This is the upper skin of a drone's right wing, bonded to a lower skin at the chord plane and to the spar and ribs between them; with x outward from the aircraft's centre and y forward, it starts at x = 77 and its edges lie at y = 167 and -243 for x = 200, 115 and -168 for x = 650, 45 and -114 for x = 1,800, and -97 and -105 at the tip, x = 2,002. The spar cap's top, at y = 10, stands 35.6 mm above the chord plane at the root and 13.6 mm at x = 1,800; openings are needed for a screw trough (x 106 to 188, y 26 to 62), two 36 mm caps at x = 651, y = 46 and -93, and a 750 mm aileron hinged from x = 1,000, y = -97, swept 1.6° forward. Behind y = -85 the fuselage's side bulges out past the wing's root, to about x = 97 at this skin's height, and the wing slides on along x. The skin sees 950 Pa in a gust, full sun and rain, its supports are about 35 mm apart where it is flat, or wider where a bonded liner backs it, and we need 100 a year.

A smooth shell almost 2 m long, at 100 a year, suits white ASA sheet formed over a mould. ASA stands sunlight without paint. It is formed over its inside, so the accurate face is the one that meets spar and ribs, and any variation in thickness goes outward. Split at the chord plane, the shape is open and comes off the mould.

The wall is 0.8 mm. Between supports 35 mm apart, 950 Pa bends it by only about 1 MPa, so stiffness and mass decide: each further 0.1 mm would add about 50 g.

The openings are routed afterwards. The caps get 0.4 mm of room all round. The aileron's cut is 752 mm long, 1 mm clear at each end, and reaches 4.7 mm ahead of the hinge. At the root the rear edge is trimmed along the fuselage's side, so that the wing can slide on without touching it. The very tip stays open as a vent.

The model, in CadQuery:

```python
"""Right wing top."""

import math
import cadquery as cq

RIM = 0.09
SKIN = 0.8
SEAM = 0.4  # gap at a hatch or field joint
DRAFT = math.tan(math.radians(2))
DATUM = 380
NOSE, TAIL_END = 712, -1474
FUSELAGE = [  # y, half width, height, fullness above
    (NOSE, 0, 0, 2), (690, 39, 19, 2), (640, 69, 36, 2.1), (560, 96, 54, 2.2),
    (460, 113, 68, 2.2), (300, 124, 80, 2.3), (150, 125, 90, 2.6), (-85, 116, 107, 3.4),
    (-250, 107, 107, 3.4), (-420, 92, 102, 3), (-600, 78, 93, 2.7), (-800, 67, 82, 2.5),
    (-1015, 60, 70, 2.4), (-1250, 54, 57, 2.3), (-1380, 48, 48, 2.1), (TAIL_END, 41.5, 41.5, 2)]
CENTRE_REAR = -85
WING_Z, INCIDENCE = 450, math.radians(2)
ROOT, TIP = 77, 2002.5
WING_PLAN = [  # x, leading edge, trailing edge
    (60, 196, -336), (100, 188, -303), (150, 178, -270), (200, 167, -243), (260, 151, -218), (325, 139, -198), (390, 131, -185),
    (460, 126.5, -177), (650, 115, -168), (1250, 78.5, -140), (1800, 45, -114), (1850, 40, -111.5), (1885, 30, -110), (1915, 13, -109),
    (1945, -12, -108), (1970, -42, -107), (1990, -73, -106), (TIP, -97, -105)]
SPAR_Y, SPAR_END = 10, 1800  # the spar lies where the wing is thickest
ROOT_THICK, END_THICK, UPPER_SHARE = 55, 21.5, 0.68
AILERON = (1000, -97, 1.6, 750, 1)  # hinge x, y, sweep, length, end gap
TROUGH_Y = 44
TROUGH_X = 106
TROUGH_END = 188
TROUGH_R = 18
BOOM_X, BOOM_SCREWS, CAP_D = 651, (45, -94), 36
FLAP_LIP = 4.7
CUT = 60  # reach of the cuts above and below the wing's plane


def smooth(rows, x):
    """The row at x, on curves through the given rows that never overshoot them."""
    k = max(0, min(len(rows) - 2, sum(r[0] <= x for r in rows) - 1))
    step = lambda i: rows[i + 1][0] - rows[i][0]
    t, out = (x - rows[k][0]) / step(k), []
    for c in range(1, len(rows[0])):
        rate = lambda i: (rows[i + 1][c] - rows[i][c]) / step(i)

        def slope(i):
            if i in (0, len(rows) - 1):
                return rate(min(i, len(rows) - 2))
            a, b = 2 * step(i) + step(i - 1), step(i) + 2 * step(i - 1)
            return (a + b) / (a / rate(i - 1) + b / rate(i)) if rate(i - 1) * rate(i) > 0 else 0

        out.append((1 - t) ** 2 * ((1 + 2 * t) * rows[k][c] + t * step(k) * slope(k)) + t * t * ((3 - 2 * t) * rows[k + 1][c] + (t - 1) * step(k) * slope(k + 1)))
    return out


def steps(a, b, count):
    return [a + (b - a) * k / count for k in range(count + 1)]


def border(inside, a, b):
    """Where inside() stops being true on the way from a to b."""
    for _ in range(30):
        a, b = ((a + b) / 2, b) if inside((a + b) / 2) else (a, (a + b) / 2)
    return b


def inward(at, y, inset):
    """The half width and height that at(y) gives, inset square to their curves."""
    slopes = [math.atan2(a - b, 0.2) for a, b in zip(at(y - 0.2)[:2], at(y))]
    return [at(y + inset * math.sin(s))[i] - inset * math.cos(s) for i, s in enumerate(slopes)]


def hull_row(y, inset=0):
    """Half width, height and fullness of the upper fuselage at y, inset below its surface."""
    rows = [(math.sqrt(NOSE - r[0]), *r[1:]) for r in FUSELAGE]
    at = lambda v: smooth(rows, math.sqrt(max(NOSE - v, 0)))
    return [*inward(at, y, inset), at(y)[2]]


def hull_x(y, z, inset=0):
    """Half width of the fuselage at the height z."""
    w, h, n = hull_row(y, inset)
    return (w - DRAFT * z) * max(1 - (z / h) ** n, 0) ** (1 / n)


def wing_row(x):
    """Leading edge, crest, trailing edge and height of the wing at x."""
    lead, trail = smooth(WING_PLAN, x)
    thick, crest = ROOT_THICK + (END_THICK - ROOT_THICK) * (x - ROOT) / (SPAR_END - ROOT), SPAR_Y
    end_lead, end_trail = smooth(WING_PLAN, SPAR_END)
    if x > SPAR_END:
        out = (x - SPAR_END) / (TIP - SPAR_END)
        share = (end_lead - SPAR_Y) / (end_lead - end_trail) + 0.15 * out
        crest, thick = lead - share * (lead - trail), thick + (4.8 - thick) * out ** 3
    return lead, crest, trail, thick * UPPER_SHARE


def nose(c):
    """Height of the nose over its greatest, at c of the way from crest to leading edge."""
    return math.sqrt(max(1 - c * c, 0))


def foil_z(x, y, inset=0):
    """The aerofoil: a round nose and crest, and a straight run to the trailing edge."""
    lead, crest, trail, h = wing_row(x)
    if y >= crest:
        return (h - inset) * nose((y - crest) / (lead - inset - crest))
    s = (crest - y) / (crest - trail - inset)
    return SKIN - inset + (h - SKIN) * (1 - s * s / 0.64 if s < 0.4 else 1.25 * (1 - s))


def foil_curve(x, inset=0, rim=0):
    """The upper side of the section at x, from the leading edge to the trailing edge."""
    lead, crest, trail, _ = wing_row(x)
    sweep, points = (wing_row(x + 0.1)[0] - wing_row(x - 0.1)[0]) / 0.2, []
    long, high = lead - SKIN * math.hypot(1, sweep) - crest, foil_z(x, crest, SKIN)
    inner = lambda a: cq.Vector(x, crest + long * math.cos(a), math.copysign(1, a) * high * nose(math.cos(a)))
    for a in (0, 0.07, 0.16, 0.28, 0.42, 0.58, 0.75, 0.94, 1.14, 1.35, math.pi / 2):  # the wall keeps its thickness round the nose
        out = (inner(a + 0.01) - inner(a - 0.01)).cross(cq.Vector(1, 0, 0)).normalized()
        points.append(inner(a) + out * ((SKIN - inset) * math.hypot(1, sweep * math.cos(a) * out.y)))
    points += [cq.Vector(x, y, foil_z(x, y, inset)) for y in steps(crest, trail + inset, 8)[1:]]
    points[0] = cq.Vector(points[0].x, points[0].y, rim)
    run = [0]
    for a, b in zip(points, points[1:]):
        run.append(run[-1] + (b - a).Length)
    return cq.Edge.makeSpline(points, parameters=[r / run[-1] for r in run])


WING_STATIONS = (92, 112, 138, 170, 210, 260, 320, 390, 470, 560, 660, 780, 910, 1050, 1190, 1330, 1460, 1560, 1630, 1685, 1730, 1770, 1805, 1835, 1862, 1888, 1912, 1934, 1954, 1971, 1985, 1995)


def half_foil(stations, inset=0, rim=RIM):
    sections = []
    for x in stations:
        c = foil_curve(x, inset, rim)
        start, end = c.startPoint(), c.endPoint()
        corners = [end, start] if inset else [end, cq.Vector(end.x, end.y, rim), start]
        sections.append(cq.Wire.assembleEdges([c, *(cq.Edge.makeLine(a, b) for a, b in zip(corners, corners[1:]))]))
    return cq.Workplane(obj=cq.Solid.makeLoft(sections))


def root_trim(ys, least):
    """Points along which a skin is cut to clear the fuselage."""
    cos, sin = math.cos(INCIDENCE), math.sin(INCIDENCE)

    def buried(x, y):
        heights = [foil_z(x, y), foil_z(x, y, SKIN)]
        return any(x < hull_x(round(y * cos - z * sin), WING_Z - DATUM + y * sin + z * cos, -SEAM) for z in heights)

    return [(max(border(lambda x: buried(x, y), least - 1, 130) + SEAM, least), y) for y in ys]


def root_cut(front, rear):
    points = root_trim(steps(front, rear, 14), 40)
    return (
        cq.Workplane("XY", origin=(0, 0, -CUT))
        .spline(points, parameters=list(range(len(points))))
        .lineTo(30, rear)
        .lineTo(30, front)
        .close()
        .extrude(2 * CUT)
    )


def flap_cut(flap):
    x, y, sweep, length, gap = flap
    return (
        cq.Workplane("XY")
        .box(length + 2 * gap, 110, 2 * CUT)
        .edges("|Z")
        .fillet(2.1)
        .translate((length / 2, FLAP_LIP - 55, 0))
        .rotate((0, 0, 0), (0, 0, 1), sweep)
        .translate((x, y, 0))
    )


def trough_cut():
    end = TROUGH_END - TROUGH_R
    return (
        cq.Workplane("XY", origin=(0, 0, -CUT))
        .moveTo(end, TROUGH_Y + TROUGH_R)
        .lineTo(TROUGH_X, TROUGH_Y + TROUGH_R)
        .lineTo(TROUGH_X, TROUGH_Y - TROUGH_R)
        .lineTo(end, TROUGH_Y - TROUGH_R)
        .threePointArc((TROUGH_END, TROUGH_Y), (end, TROUGH_Y + TROUGH_R))
        .close()
        .extrude(2 * CUT)
        .edges("|Z and <X")
        .fillet(2.1)
    )


def cap_cuts():
    # the screws stand upright in the wing
    caps_at = [(BOOM_X, y * math.cos(INCIDENCE) + 20 * math.sin(INCIDENCE)) for y in BOOM_SCREWS]
    return (
        cq.Workplane("XY", origin=(0, 0, -CUT))
        .pushPoints(caps_at)
        .circle((CAP_D + 0.8) / 2)
        .extrude(2 * CUT)
    )


WING_OUTSIDE, WING_INSIDE = (ROOT + SEAM, *WING_STATIONS, TIP), (ROOT - 4, *WING_STATIONS, TIP + 0.3)  # open at its very tip, as a vent

result = (
    half_foil(WING_OUTSIDE)
    .cut(half_foil(WING_INSIDE, SKIN, 0))
    .cut(root_cut(CENTRE_REAR + 5, -345))
    .cut(flap_cut(AILERON))
    .cut(trough_cut())
    .cut(cap_cuts())
)
```
